How hard a pump's shoe squeezes its tube is set by hand at a lever. This part goes through the lever and houses the spring and plunger that press on the shoe.

- **Lever:** acetal, 18 mm through. From the shoe's side it is threaded M6 x 0.5 for 13 mm; the other 5 mm is a 7 mm counterbore.
- **Travel:** 3 mm, from flush with the lever's face toward the shoe, with a stop at the inner end.
- **Plunger:** 2.42 mm stem, 6.5 mm long, under a head 4.2 mm across and 5 mm long. At rest it stands out 3.5 mm.
- **Spring:** 4 mm outside, 18.5 mm long when fitted; up to 55 N.
- **Plug:** M5 x 0.5, goes 5.5 mm into the outer end and holds the spring.
- **Hand:** turned by fingers, against an estimated 45 N mm at most. The setting must stay.
- **Surroundings:** water, 70% ethanol.
- **Number:** 4,000 a year.

A 4 mm spring inside an M6 screw leaves little wall, and that shapes the part. The bore is 4.3 mm. Beside it the fine thread's 5.35 mm undercut leaves 0.5 mm; a standard M6 x 1 thread would leave about half of that. The spring's pull there is 55 / 8 = 7 MPa, which is little for stainless 303. The screw is turned and passivated.

At the shoe's end the bore narrows to 2.5 mm for the last 3 mm. This nose guides the stem and stops the plunger's head, so that 6.5 - 3 = 3.5 mm stands out. The length of 32 mm is nose, head, spring and plug: 3 + 5 + 18.5 + 5.5.

The outer 16 mm is a knurled grip, 6.5 mm across. Two fingers turn it with 45 / 6.5 = 7 N each. Its shoulder meets the counterbore's floor after 3 mm, which is the stop. The pitch of 0.5 mm gives six turns over that travel and is too flat for the spring to turn the screw back.

The model, in CadQuery:

```python
"""Pressure screw. M6 x 0.5 with a knurled grip; z = 0 is the end toward the shoe."""

import cadquery as cq

SCREW_D = 6
SCREW_THREAD = 16
KNURL_D, SCREW_L, SCREW_BORE, SCREW_NOSE, SCREW_NECK = 6.5, 32, 4.3, 3, 5.35
PLUNGER_D = 2.5
PLUG_D = 5
PLUG_PITCH = 0.5
PLUG_L = 5.5


def turned(*profile):
    """Revolves a profile of (radius, z) about Z."""
    return cq.Workplane("XZ").polyline(profile).close().revolve(360, (0, 0), (0, 1))


r, neck, grip = SCREW_D / 2, SCREW_NECK / 2, KNURL_D / 2
screw = (
    turned((0, 0), (neck, 0), (neck, 1), (r, 1.5), (r, SCREW_THREAD - 1.5), (neck, SCREW_THREAD - 1.5), (neck, SCREW_THREAD),
           (grip, SCREW_THREAD), (grip, SCREW_L - 0.3), (grip - 0.3, SCREW_L), (0, SCREW_L))
    .faces(">Z").workplane(origin=(0, 0, 0)).hole(PLUNGER_D)
    .faces(">Z").workplane(origin=(0, 0, 0)).hole(SCREW_BORE, SCREW_L - SCREW_NOSE)
    .faces(">Z").workplane(origin=(0, 0, 0)).hole(PLUG_D, PLUG_L + 1.5)
    .faces(">Z").workplane(origin=(0, 0, 0)).hole(PLUG_D - PLUG_PITCH, PLUG_L + 3)
)

result = screw
```
